On the side of a painted aluminium cover, a 7.94 mm steel shaft is turned 45° by spanner to free a lock. A circlip holds the shaft and needs a hard seat, and the fitter needs to see the two end positions. The seat lies in a round recess, 18.3 mm in diameter. With the shaft pulled fully out, the circlip's inner face stands 1.8 mm above the recess floor, and the shaft should keep 0.2 to 0.4 mm of end play. The circlip's body reaches about 5.3 mm from the axis. The part must not turn with the shaft. Factory air, some oil and dirt; 1,500 a year.

A flat steel disc does both jobs, the second together with a line on the shaft's end. At 1.5 mm thick it leaves 0.3 mm of end play under the circlip, and spreads its push over the softer aluminium. The outside is 18 mm, a loose fit in the recess, where it is glued so that the marks stay put. The 8.3 mm hole clears the shaft, which must not drag it round.

Two ticks, 45° apart, stand for the end positions. They run from 5.8 to 8.3 mm from the centre, just outside the circlip's body. At 0.3 mm wide and deep they outlast a printed mark. But ticks alone can't tell locked from free: the shaft ends in a 5.5 mm square, and in either end position a flat faces one tick and a corner the other. So an L stands beside the tick at 180° and an F beside the one at 225°, both 2 mm high and as wide and deep in the stroke as the ticks. The shaft's designer is asked for a line engraved in its end, 0.3 mm wide and deep, from the centre to the flat that faces the L tick when locked. It is 2.75 mm long; right across the square it would point both ways. The disc is glued with the shaft locked and this line pointing to the L tick, and the circlip goes on with its lugs away from the letters.

Mild steel sheet is enough for so light a load. The laser cuts the disc and engraves the ticks and letters in the same setting, so they need no tool of their own. Tumbling takes off the burr, and blackening protects the surface.

CAD program (CadQuery, mm):

```python
"""Cam washer."""

import cadquery as cq

CAM_TURN = 45
DISC_D = 18
DISC_T = 1.5
DISC_HOLE = 8.3
TICK_FROM, TICK_TO, TICK_W, TICK_DEEP = 5.8, 8.3, 0.3, 0.3
LETTER_W, LETTER_H = 1.2, 2
L_AT, F_AT = (-7.3, 1.4), (-3.6, -7.4)      # lower left corners, clear of the circlip's body

TICK_ANGLES = (180, 180 + CAM_TURN)     # LOCK and FREE

washer = cq.Workplane("XY").circle(DISC_D / 2).circle(DISC_HOLE / 2).extrude(DISC_T)

floor = DISC_T - TICK_DEEP
tick = (
    cq.Workplane("XY", origin=((TICK_FROM + TICK_TO) / 2, 0, floor))
    .box(TICK_TO - TICK_FROM, TICK_W, TICK_DEEP, centered=(True, True, False))
)
for angle in TICK_ANGLES:
    washer = washer.cut(tick.rotate((0, 0, 0), (0, 0, 1), angle))

# L for LOCK and F for FREE: an upright each, and bars at these heights
for (x, y), bars in ((L_AT, [0]), (F_AT, [(LETTER_H - TICK_W) / 2, LETTER_H - TICK_W])):
    letter = cq.Workplane("XY", origin=(x, y, floor)).box(TICK_W, LETTER_H, TICK_DEEP, centered=False)
    for up in bars:
        letter = letter.union(
            cq.Workplane("XY", origin=(x, y + up, floor)).box(LETTER_W, TICK_W, TICK_DEEP, centered=False)
        )
    washer = washer.cut(letter)

result = washer
```
